This piece closes the underside of the right outer wing of a small unmanned aircraft, from 1,320 to 1,916 mm out from the centre line. X runs aft from the straight leading edge. The chord tapers from 420 to 240 mm, and the X values below shrink with it unless marked as true. At full chord the underside follows a Bezier curve with poles (0, 0), (0, −14), (22, −24.7), (67, −22), then runs straight, rising 0.06 per mm.

The leading-edge strip offers a land from X = 6 to 15. Ribs stand at 1,321.5, 1,600 and 1,760 mm. The aileron hinges at X = 332 and needs the skin to stop short of it. A 72 × 116 mm servo panel sits flush at a true X of 190, 1,450 mm out, its long side parallel to the hinge line. The wing box encloses about 18,000 mm² at its inner end and carries 20 N m of twist. Thirty are needed a year, for outdoor use.

Every section is the same curve scaled down in step with the span, so the surface is part of a cone, and flat sheet can take it. I use 1 mm plywood, laser-cut flat, rolled hot over a form and painted. The face grain lies at 45° to the span, because twist is the main load. Shear is small: 20,000 / (2 × 18,000 × 1) = 0.6 MPa.

The front edge starts just behind X = 6, leaving a glue line of 0.2 mm at the inner end and 0.1 mm at the tip against the strip's step, so the joint lies flush under the paint. The rear edge runs from X = 319 at the inner end to 182 at the tip. That stays 13 mm ahead of the hinge line inboard and 7 mm at the tip.

The servo opening is 73 × 117 mm, which gives the panel 0.5 mm all round. It is turned 13° in plan to follow the hinge line, and its corners have a 6 mm radius.

The part in build123d (millimetres):

```python
"""Right lower tip skin."""

import functools
import math
from build123d import *

BOND = 0.1
SEAM_BOND = 0.15
THIN_PLY = 1
HULL_HALF = 143
SEAM = 432
DRAFT = 1.5
LEAN = math.tan(math.radians(DRAFT))
WING_X, WING_Z, DIHEDRAL = 1068, 562, 4
CHORD = 420
TIP_CHORD = 240
KINK = 1320
TIP = 1916
UPPER = ((0, 0), (0, 17), (55, 69), (176, 71), (302, 40), (CHORD, 1))  # Bezier poles of the aerofoil
LOWER = ((0, 0), (0, -14), (22, -24.7), (67, -22))  # flat from here to the trailing edge
FLAT = (LOWER[3][1] - LOWER[2][1]) / (LOWER[3][0] - LOWER[2][0])
SKIN, SKIN_END = THIN_PLY, 345  # birch aircraft plywood, its face grain at 45 degrees to the span
NOSE_STRIP = (6, 15)
SHROUD, COVE = {1: 338, -1: 292}, {1: 325, -1: 319}  # where the upper and lower skins end at flap and aileron
ROOT = (HULL_HALF - LEAN * (WING_Z - SEAM)) / (math.cos(math.radians(DIHEDRAL)) + LEAN * math.sin(math.radians(DIHEDRAL)))
ROOT_GAP = 0.5
SPAR_X = 122
WEB_X = 280
FLAP_MID = 730
FLAP_HALF = 586
FLAP_HINGES = FLAP_HALF / 2
PLATE = 3  # horns and brackets
BRACKET_S = [FLAP_MID + way * FLAP_HINGES + PLATE + 0.2 for way in (-1, 1)]
AILERON_X = 332
AILERON_R = 16
FLAP_SERVO_X = 200
AILERON_SERVO = (190, 1450)
BOOM_S = 510
BOOM_N = 59
BOOM_D = 45
BOOM_X = (1251, 2446)
BOOM_ROOT = BOOM_X[0] - WING_X  # the X of the tube's front end
SADDLE_X = 265
BOOM_EYE = (12, 19, 12)
BOOM_BOLT_HOLE = 11
BOOM_CONE = (38, 31, 31)
BOOM_PIN_NOSE = (9, 3)
BOOM_PIN_X = (SPAR_X - BOOM_EYE[2] / 2 - BOOM_PIN_NOSE[1], SPAR_X + BOOM_EYE[2] / 2 + 1)
PANEL = (72, 116)


def polygon(points, radius=0):
    """A flat face through (x, y) points, its corners rounded."""
    face = Face(Wire.make_polygon([Vector(*p) for p in points]))
    return face.fillet_2d(radius, face.vertices()) if radius else face


def both_sides(points):
    return [*points, *((x, -y) for x, y in reversed(points))]


def disc(x, y, d):
    return Pos(x, y) * Face(Wire.make_circle(d / 2))


def upright(face, z0, z1):
    return Solid.extrude(Pos(0, 0, z0) * face, (0, 0, z1 - z0))


def between(rows, x):
    """The second column of a table, read at x."""
    (x0, y0), (x1, y1) = next((a, b) for a, b in zip(rows, rows[1:]) if b[0] >= x or b is rows[-1])
    return y0 + (y1 - y0) * (x - x0) / (x1 - x0)


def point(place, *at):
    return (place * Pos(*at)).position


def way_of(place, *way):
    return point(place, *way) - place.position


def bezier(poles, t):
    """Point and unit tangent, as complex numbers."""
    while len(poles) > 2:
        poles = [a + (b - a) * t for a, b in zip(poles, poles[1:])]
    return poles[0] + (poles[1] - poles[0]) * t, (poles[1] - poles[0]) / abs(poles[1] - poles[0])


@functools.cache
def surface_points(poles, end, inset, scale, count, start=0):
    """One side of an aerofoil from X = start to X = end (at full scale), inset from the outside."""
    up, poles = math.copysign(1, poles[1][1]), [complex(*p) for p in poles]
    first, last = (next((k / 1000 for k in range(1000) if bezier(poles, k / 1000)[0].real >= x), 1) for x in (start, end))
    spots = [bezier(poles, first + (last - first) * k / count) for k in range(count + 1)]
    p, tangent = spots[-1]
    if end > poles[-1].real + 0.01:
        spots.append((p + tangent * (end - p.real) / tangent.real, tangent))
    return [(q.real, q.imag) for q in (p * scale - 1j * t * up * inset for p, t in spots)]


def surface(poles, end, inset=0, scale=1, count=16, start=0):
    spots = surface_points(poles, end, inset, scale, count, start)
    curve = Edge.make_spline([Vector(p) for p in spots[:count + 1]], parameters=list(range(count + 1)))
    return [curve, *(Edge.make_line(spots[count], p) for p in spots[count + 1:])]


def height(poles, x, inset=0, scale=1):
    return between(surface_points(poles, CHORD, inset, scale, 80), x)


def skin_section(poles, end, scale=1):
    outer, inner = (surface(poles, end, inset, scale, start=NOSE_STRIP[0] + SEAM_BOND) for inset in (0, SKIN))
    return Wire([*outer, Edge.make_line(outer[-1] @ 1, inner[-1] @ 1), *inner, Edge.make_line(inner[0] @ 0, outer[0] @ 0)])


def station(s):
    """The plane of a rib, as (X, N)."""
    return Plane.XZ.offset(-s)


def taper(s):
    return 1 - (1 - TIP_CHORD / CHORD) * max(s - KINK, 0) / (TIP - KINK)


def underside(x, s=0):
    return LOWER[3][1] * taper(s) + FLAT * (x - LOWER[3][0] * taper(s))


def root_s(n):
    """Where the wing meets the fuselage's side."""
    return ROOT + ROOT_GAP + n * math.tan(math.radians(DIHEDRAL - DRAFT))


def skin_plan(up, outer):
    """How a wing skin is trimmed, seen from above."""
    (s0, x0), (s1, x1) = [(s, COVE[up] * taper(s)) for s in (KINK + BOND / 2, TIP)] if outer else [(s, SHROUD[up]) for s in (ROOT - 5, KINK - BOND / 2)]
    return polygon([(-30, s0), (x0, s0), (x1, s1), (-30, s1)])


def boom_cutout():
    """In the upper skin, round the boom's root and, under the fairing, round its nose and the eye."""
    def half(x):
        return math.sqrt((BOOM_D / 2 + 0.6) ** 2 - (BOOM_N - height(UPPER, x)) ** 2) + 0.6
    x0, (bore, width, length) = BOOM_ROOT, BOOM_EYE
    nose = [(BOOM_PIN_X[0] - 1.5, bore / 2), (SPAR_X - length / 2 - 0.6, width / 2 + 0.6), (x0 - 6, BOOM_CONE[0] / 2 + 0.6)]
    return Pos(0, BOOM_S) * polygon(both_sides([*nose, (x0 - 1, half(x0)), *((x, half(x)) for x in range(x0 + 20, x0 + 101, 20)), (x0 + 118, 4)]))


def aileron_axis(s, side=1):
    return Vector(AILERON_X * taper(s), side * s, (underside(AILERON_X) + AILERON_R * math.hypot(1, FLAT)) * taper(s))


def aileron_hinge(s, side=1):
    """On the aileron's hinge line, y along it."""
    along = (aileron_axis(TIP, side) - aileron_axis(KINK, side)) * side
    aft = along.cross(Vector(0, 0, 1))
    return Plane(aileron_axis(s, side), x_dir=aft, z_dir=aft.cross(along)).location


def flap_panel(side=1):
    """On the wing's flat underside, z into the wing."""
    return Pos(FLAP_SERVO_X, side * FLAP_MID, underside(FLAP_SERVO_X)) * Rot(0, -math.degrees(math.atan(FLAT)), 0)


def aileron_panel(side=1):
    x, s = AILERON_SERVO
    normal = Vector(-FLAT, -side * (underside(x, s + 1) - underside(x, s)), 1)
    return Plane((x, side * s, underside(x, s)), x_dir=way_of(aileron_hinge(s, side), 0, 1, 0).cross(normal), z_dir=normal).location


def panel_opening(place):
    """Seen from above: the opening for a servo panel."""
    return polygon([tuple(point(place, x * (PANEL[0] / 2 + 0.5), y * (PANEL[1] / 2 + 0.5), 0))[:2] for x, y in ((-1, -1), (1, -1), (1, 1), (-1, 1))], 6)


def bracket_slot(s):
    return Pos(WEB_X - 21, s) * polygon(both_sides([(-23, 2.5), (23, 2.5)]), 2.4)


def skin_openings(up, outer):
    if outer:
        return [panel_opening(aileron_panel())] * (up < 0)
    return [boom_cutout()] if up > 0 else [panel_opening(flap_panel()), *map(bracket_slot, BRACKET_S), disc(SADDLE_X, BOOM_S, BOOM_BOLT_HOLE)]


def wing_skin(up, outer=False):
    """Plywood bends one way only, so the skins part at the kink and end on a strip at the leading edge, flush and painted over"""
    poles, stations = UPPER if up > 0 else LOWER, (KINK, TIP) if outer else (ROOT - 10, KINK)
    with BuildPart() as part:
        add(Solid.make_loft([station(s) * skin_section(poles, SKIN_END, taper(s)) for s in stations], ruled=True))
        add(upright(skin_plan(up, outer), -100, 100), mode=Mode.INTERSECT)
        split(bisect_by=Plane((0, root_s(0), 0), z_dir=(0, 1, root_s(0) - root_s(1))))
        for face in skin_openings(up, outer):
            add(upright(face, -100, 100), mode=Mode.SUBTRACT)
    return part.part


@functools.cache
def make_right_lower_tip_skin():
    return wing_skin(-1, outer=True)


result = make_right_lower_tip_skin()
```
